A toy robot's knees are rigid, but they should look like joints. I want a dark round cover on both sides of each knee, four per robot and 400,000 a year, all from one shape.

It sits on a flat cheek of the thigh. Take the knee's centre on that cheek as the datum. The shin's upper edge runs straight across 4 mm below it. There the shin stands out from the cheek by 6.4 mm on the leg's inner side and 10.4 mm on the outer. An arch in the thigh's armour passes 12 mm above the centre and comes no nearer than 11.6 mm anywhere. The cheek has a 3.1 mm hole for a peg, 1.5 mm above the centre. Nothing limits the height above the cheek, but the cover shouldn't catch on things. It will be knocked and picked at, and must stay on.

The arch allows a radius of 11.6 mm, so I make the dome 10 mm in radius and leave at least 1.6 mm of shadow round it. It's 6.8 mm high and rounded, with no edge to catch but the one beside the shin.

Below the centre the disc would run into the shin, so it's cut straight at 3.8 mm, which leaves 0.2 mm. The cover is hollow and open along this flat; the shin, which stands out about as far or farther, hides the opening and shields the edge. That flat is the same for left and right, and one mould serves all four places.

The inside is hollowed to a wall of 1.5 mm, because a solid dome of this height would sink as it cools. A 3 mm peg stands out 2 mm for a hole in the cheek, and the rim is cemented. The peg sits 1.5 mm above the centre, away from the cut edge. A solid post behind it would be 4.2 mm thick, nearly three times the wall, and the dome would sink over it. So post and peg are two crossed ribs, 0.9 mm thick at the dome and 0.7 mm at the peg's tip. They are 4 mm wide inside the dome and run on as the peg, where their ends are rounded to a 3 mm circle. A full round peg on such ribs would trap the mould's core in the gaps between them. ABS in dark grey needs no paint and takes cement well.

CAD program (build123d, mm):

```python
"""Knee piece. The origin is the knee's centre on the cheek; y points up the leg, and z out of the cheek."""

import math
from build123d import *

WALL = 1.5
DRAFT = 1.0  # degrees
CORNER_R = WALL / 2
ROOT_R = 0.5
SHARP = 40  # faces that turn by more degrees than this meet in a corner
CURVE = -1  # in an outline, in place of a radius: the corner only steers a curve
KNEE_Z = 113
KNEE_R = 10
SHIN = {
    "outer": [(32, -16.5, 43, 29.5, (0.6, 0.64), 0), (56, -17, 39, 26.5, (0.6, 0.64), 0), (80, -18, 30, 22.5, (0.6, 0.64), 0), (102, -18.5, 22, 19.5, 0.66, 0),
              (109, -18.3, 19.5, 17.5, 0.68, 0.02)],
    "inner": [(32, -16.5, 43, 28, (0.6, 0.64), 0), (56, -17, 39, 26, (0.6, 0.64), 0), (80, -18, 30, 23.5, (0.6, 0.64), 0), (102, -18.5, 22, 22.5, 0.66, 0),
              (109, -18.3, 19.5, 21.5, 0.68, 0.02)],
}
BOSS_DRAFT = 0.7
PEG_D = 3
GEAR_PLAY = 0.05
WHEEL_D = 24
AXLE_Y = 14
FOOT_STAGES = [(0.5, 10, 25), (0.5, 10, 26), (0.5, 10, 28), (0.5, 10, 28)]  # from the axle to the motor, 51 : 1
FOOT_TRAIN = [112, 165, 195, 198]  # the way from each shaft to the next


def slope(degrees):
    return math.tan(math.radians(degrees))


def polar(radius, degrees, centre=(0, 0)):
    return (centre[0] + radius * math.cos(math.radians(degrees)), centre[1] + radius * math.sin(math.radians(degrees)))


def flipped(outline):
    return [(-p[0], *p[1:]) for p in reversed(outline)]


def symmetric(outline):
    """The whole outline from its right half."""
    return outline + [p for p in flipped(outline) if p[0]]


def oblong(u0, u1, v0, v1, radius=0):
    return [(u0, v0, radius), (u1, v0, radius), (u1, v1, radius), (u0, v1, radius)]


def inset(outline, by):
    """The outline moved inward all round; corner radii follow."""
    corners = [Vector(*p[:2]) for p in outline]
    sense = math.copysign(1, sum(a.cross(b).Z for a, b in zip(corners, corners[1:] + corners[:1])))
    moved = []
    for i, here in enumerate(corners):
        come, go = (here - corners[i - 1]).normalized(), (corners[(i + 1) % len(corners)] - here).normalized()
        there = here + Vector(-come.Y - go.Y, come.X + go.X) * (sense * by / (1 + come.dot(go)))
        radius = outline[i][2] if len(outline[i]) > 2 else 0
        moved.append((there.X, there.Y, max(radius - by * math.copysign(1, sense * come.cross(go).Z), 0.15) if radius > 0 else radius))
    return moved


def contour(outline, place):
    """A closed wire through corners (u, v) or (u, v, radius); place(u, v) puts them in space."""
    corners, radii = [place(*p[:2]) for p in outline], [p[2] if len(p) > 2 else 0 for p in outline]
    turns = []
    for i, (here, radius) in enumerate(zip(corners, radii)):
        j = (i + 1) % len(corners)
        if radius == CURVE:
            a, b = ((here + corners[k]) / 2 if radii[k] == CURVE else corners[k] for k in (i - 1, j))
            turns.append((a, Edge.make_bezier(a, here, b), b))
        elif radius:
            back, on = (corners[i - 1] - here).normalized(), (corners[j] - here).normalized()
            half = math.radians(back.get_angle(on)) / 2
            a, b = here + back * (radius / math.tan(half)), here + on * (radius / math.tan(half))
            turns.append((a, Edge.make_three_point_arc(a, here + (back + on).normalized() * (radius / math.sin(half) - radius), b), b))
        else:
            turns.append((here, None, here))
    edges = []
    for (_, bend, end), (start, _, _) in zip(turns, turns[1:] + turns[:1]):
        edges += [bend] * bool(bend) + ([Edge.make_line(end, start)] if (end - start).length > 1e-6 else [])
    return Wire(edges)


def smoothed(rows, count):
    """Rows at even steps, on curves that pass through the given ones and never overshoot them."""
    steps = [math.hypot(b[0] - a[0], max(abs(q - p) for p, q in zip(a[1:4], b[1:4]))) for a, b in zip(rows, rows[1:])]
    rates = [[(q - p) / h for p, q in zip(a, b)] for a, b, h in zip(rows, rows[1:], steps)]
    slopes = [rates[0], *([2 * p * q / (p + q) if p * q > 0 else 0 for p, q in zip(a, b)] for a, b in zip(rates, rates[1:])), rates[-1]]
    out = []
    for i in range(count):
        s, k = i * sum(steps) / (count - 1), 0
        while k < len(steps) - 1 and s > steps[k]:
            s, k = s - steps[k], k + 1
        t, h = s / steps[k], steps[k]
        out.append([(1 + 2 * t) * (1 - t) ** 2 * a + t * (1 - t) ** 2 * h * p + t * t * (3 - 2 * t) * b + t * t * (t - 1) * h * q
                    for a, b, p, q in zip(rows[k], rows[k + 1], slopes[k], slopes[k + 1])])
    return out


def turned(profile, origin=(0, 0, 0), axis=(0, 0, 1), seam=None):
    """A solid of revolution from corners (radius, height) or (radius, height, corner radius)."""
    plane = Plane(origin, x_dir=seam, z_dir=axis)
    return Solid.revolve(Face(contour(profile, lambda r, h: plane.from_local_coords((r, 0, h)))), 360, Axis(origin, axis))


def gathered(result):
    solids = result.solids()
    return solids[0] if len(solids) == 1 else Compound(list(solids))


def less(whole, *tools):
    return gathered(whole.cut(*tools))


def corners(solid, sense, where=lambda point: True, longer=0):
    """The sharp edges of a solid, its outside corners (sense 1) or its inside ones (-1), that lie from end to end where the test says."""
    borders = {}
    for face in solid.faces():
        for edge in face.edges():
            borders.setdefault(edge, []).append((face, edge))
    sharp = ShapeList()
    for (face, edge), (other, _) in (pair for pair in borders.values() if len(pair) == 2):
        if edge.length > longer and all(where(edge @ along) for along in (0, 0.5, 1)):
            first, second = face.normal_at(edge @ 0.5), other.normal_at(edge @ 0.5)
            if first.get_angle(second) > SHARP and sense * first.cross(second).dot(edge % 0.5) > 0:
                sharp.append(edge)
    return sharp


def join(*solids):
    add(list(solids))


def cut(*solids):
    add(list(solids), mode=Mode.SUBTRACT)


class Half:
    """One side of a mould's parting plane. w runs out of the plane along the pull; u and v are the two other axes in the order x, y, z."""

    def __init__(self, axis, sign, parting=0):
        self.axis, self.sign, self.parting = "XYZ".index(axis), sign, parting
        self.pull = self.at(0, 0, 1) - self.at(0, 0, 0)

    def at(self, u, v, w=0):
        flat = [u, v]
        return Vector(*flat[:self.axis], self.parting + self.sign * w, *flat[self.axis:])

    def pad(self, outline, w0, w1, draft=DRAFT, true_at=None):
        """A prism that narrows along the pull (widens, if draft is negative); the outline holds at w0, or at true_at."""
        level = w0 if true_at is None else true_at
        return Solid.make_loft([contour(inset(outline, (w - level) * slope(draft)), lambda u, v: self.at(u, v, w)) for w in (w0, w1)], ruled=True)

    def peg(self, spot, diameter, w0, w1, draft=0):
        """A round pin or hole, of this diameter at w0."""
        plane, far = Plane(self.at(*spot, w0), z_dir=self.pull * math.copysign(1, w1 - w0)), diameter / 2 - (w1 - w0) * slope(draft)
        return Solid.make_cone(diameter / 2, far, abs(w1 - w0), plane) if draft else Solid.make_cylinder(diameter / 2, abs(w1 - w0), plane)

    def tube(self, spot, outer, bore, w0, w1=70):
        """A hollow boss whose wall thickens from its tip at w0 toward its root."""
        grown = abs(w1 - w0) * slope(DRAFT)
        return turned([(bore / 2, w0), (outer / 2, w0), (outer / 2 + grown, w1), (bore / 2 - grown, w1)], self.at(*spot), self.pull)

    def depth(self, solid, spot):
        """How far the solid reaches along the pull at that spot."""
        start = self.at(*spot)
        return max((point - start).dot(self.pull) for point, _ in solid.find_intersection_points(Axis(start, self.pull)))

    def seat(self, spot, w):
        """The place of a screw or pin that stands on this spot and looks along the pull."""
        return Location(Plane(self.at(*spot, w), x_dir=self.at(1, 0) - self.at(0, 0), z_dir=self.pull))

    def rib(self, outline, w0=-3, w1=70):
        """A rib that stands from the wall to w0; it is taken out of the room inside a shell."""
        return self.pad(outline, w0, w1, -BOSS_DRAFT, max(w0, 0))

    def above(self, solid, level=0):
        return less(solid, self.pad(oblong(-400, 400, -400, 400), level - 100, level, 0))

    def eased(self, room, radius=CORNER_R, beyond=0):
        """The room or cutter with those of its corners rounded that lie this far along the pull or farther."""
        edges = [edge for edge in corners(room, 1) if (edge @ 0.5 - self.at(0, 0)).dot(self.pull) > beyond + 0.01] if radius else []
        return room.fillet(radius, edges) if edges else room

    def post(self, spot, diameter, w0, w1, draft, radius=ROOT_R):
        """A peg that stands on a flat wall at w0, with the round at its root; the round ends a hair inside the wall."""
        near, far, foot = diameter / 2, diameter / 2 - (w1 - w0) * slope(draft), w0 - 0.02
        return turned([(0, foot - 0.3), (near + radius, foot - 0.3), (near + radius, foot), (near, foot, radius), (far, w1), (0, w1)], self.at(*spot), self.pull,
                      self.at(1, 0) - self.at(0, 0))

    def hull(self, rows, wall=0, ends=(True, True), across=False, level=None):
        """A smooth half body through rows (v, u0, u1, depth, fullness, fall, crest); with wall, the room inside it or, if negative, a larger body.
        ends: which are closed. across: the rows follow u in place of v."""
        rows = [[*r[:4], *(r[4] if isinstance(r[4], tuple) else (r[4], r[4])), r[5], r[6] if len(r) > 6 else (r[1] + r[2]) / 2] for r in rows]
        rows = smoothed(rows, 2 * len(rows) + 1)
        near = [(rows[max(k - 1, 0)], rows[min(k + 1, len(rows) - 1)]) for k in range(len(rows))]
        moved = []
        for row, (a, b) in zip(rows, near):
            steep = [min(math.hypot(1, (b[i] - a[i]) / (b[0] - a[0])), 3.2) for i in (1, 2, 3)]
            moved.append([row[0], row[1] + wall * steep[0], row[2] - wall * steep[1], row[3] - wall * steep[2], *row[4:], max(steep[:2])])
        if wall > 0:
            for way, closed in zip((1, -1), ends):
                moved = moved[::way]
                limit = moved[0][0] + way * (wall if closed else -0.8)
                inside = [r for r in moved[1:] if (r[0] - limit) * way > 0.3 * abs(moved[1][0] - moved[0][0])]
                a, b = moved[-len(inside) - 1], inside[0]
                moved = ([[p + (q - p) * (limit - a[0]) / (b[0] - a[0]) for p, q in zip(a, b)]] + inside)[::way]
        under, sections = 2 if wall > 0 else 1, []
        for v, u0, u1, depth, full0, full1, fall, crest, steep in moved:
            place = (lambda u, w: self.at(v - fall * w, u, w)) if across else (lambda u, w: self.at(u, v - fall * w, w))
            quarters = []
            for rim, full in ((u0, full0), (u1, full1)):
                rise = full * (depth + under)
                lean = math.copysign(rise * slope(1.3 * DRAFT) * steep, crest - rim)
                quarters.append([place(rim, -under), place(rim + lean, rise - under), place(crest + (rim - crest) * full, depth), place(crest, depth)])
            sections.append(Wire([Edge.make_bezier(*quarters[0]), Edge.make_bezier(*quarters[1][::-1]), Edge.make_line(quarters[1][0], quarters[0][0])]))
        return self.above(Solid.make_loft(sections), -(wall > 0) if level is None else level)

    def facets(self, levels, wall=0, ends=(True, True)):
        """A faceted half body, the same on both sides, through levels (v, fall, corners (u, w) from the parting to the middle); wall as for hull."""
        sections = []
        for k, (v, fall, corners) in enumerate(levels):
            a, b = levels[max(k - 1, 0)], levels[min(k + 1, len(levels) - 1)]
            steep = min(math.hypot(1, (b[2][-1][1] - a[2][-1][1]) / (b[0] - a[0])), 1.4)
            (u0, _), (u1, w1) = corners[:2]
            outline = inset(symmetric([(u0 + (u0 - u1) * 6 / w1, -6), *corners[1:]]), wall * steep)
            if wall > 0 and k in (0, len(levels) - 1):
                v += (wall if ends[k > 0] else -0.8) * (-1 if k else 1)
            sections.append(contour(outline, lambda u, w: self.at(u, v - fall * w, w)))
        return self.above(Solid.make_loft(sections, ruled=True), -(wall > 0))

    def button(self, centre, facing, radius, flare=0.3, height=9):
        """A round boss on a slanted wall, whose side follows the pull, and the dish in its face."""
        boss = Solid.make_loft([Wire.make_circle(r, Plane(Vector(centre) - self.pull * w, z_dir=facing))
                                for r, w in ((radius + flare * height, height), (radius, 0))], ruled=True)
        return boss, turned([(0, -0.7), (0.78 * radius - 1.3, -0.7), (0.78 * radius + 0.55, 0.3), (0, 0.3)], centre, facing)


UP = Half("Z", 1)


def centres(stage):
    module, pinion, wheel = stage
    return module * (pinion + wheel) / 2 + GEAR_PLAY


def meshed(stage, wheel_angle, way):
    """The angle at which a pinion, which lies that way from its wheel, meshes with it."""
    _, pinion, wheel = stage
    return way + 180 - (180 - wheel * (way - wheel_angle)) / pinion


AXLE = (AXLE_Y, WHEEL_D / 2)
FOOT_SHAFTS, FOOT_ANGLES = [AXLE], [0]
for stage, way in zip(FOOT_STAGES, FOOT_TRAIN):
    FOOT_SHAFTS.append(polar(centres(stage), way, FOOT_SHAFTS[-1]))
    FOOT_ANGLES.append(meshed(stage, FOOT_ANGLES[-1], way))


def facing(sign, x, spot, angle=0):
    """The place of a piece whose axis runs across the robot, toward +x or -x; its own x lies at this angle from +y."""
    return Pos(x, *spot) * Rot(angle, 0, 0) * Location(Plane((0, 0, 0), x_dir=(0, 1, 0), z_dir=(sign, 0, 0)))


with BuildPart() as part:
    join(turned([(0, 0), (KNEE_R, 0), (KNEE_R - 0.1, 1), (KNEE_R - 0.5, 6.4, CURVE), (0, 6.8)]))
    cut(turned([(0, -1), (KNEE_R - 1.5, -1), (KNEE_R - 1.6, 1), (KNEE_R - 2, 4.9, CURVE), (0, 5.3)]))
    around = less(UP.peg((0, 1.5), 6, -3, 0), UP.peg((0, 1.5), PEG_D, 1, -4, -BOSS_DRAFT))  # what the ribs lose in the cheek's hole, where they are the peg
    join(*(less(UP.pad(oblong(-u, u, 1.5 - v, 1.5 + v), -2, 6, -BOSS_DRAFT, 5.3), around) for u, v in ((2, 0.45), (0.45, 2))))  # crossed ribs, thin enough that the dome doesn't sink
    cut(UP.pad(oblong(-15, 15, -15, SHIN["outer"][-1][0] + 0.2 - KNEE_Z), -1, 9, -DRAFT, 0))

result = part.part
```
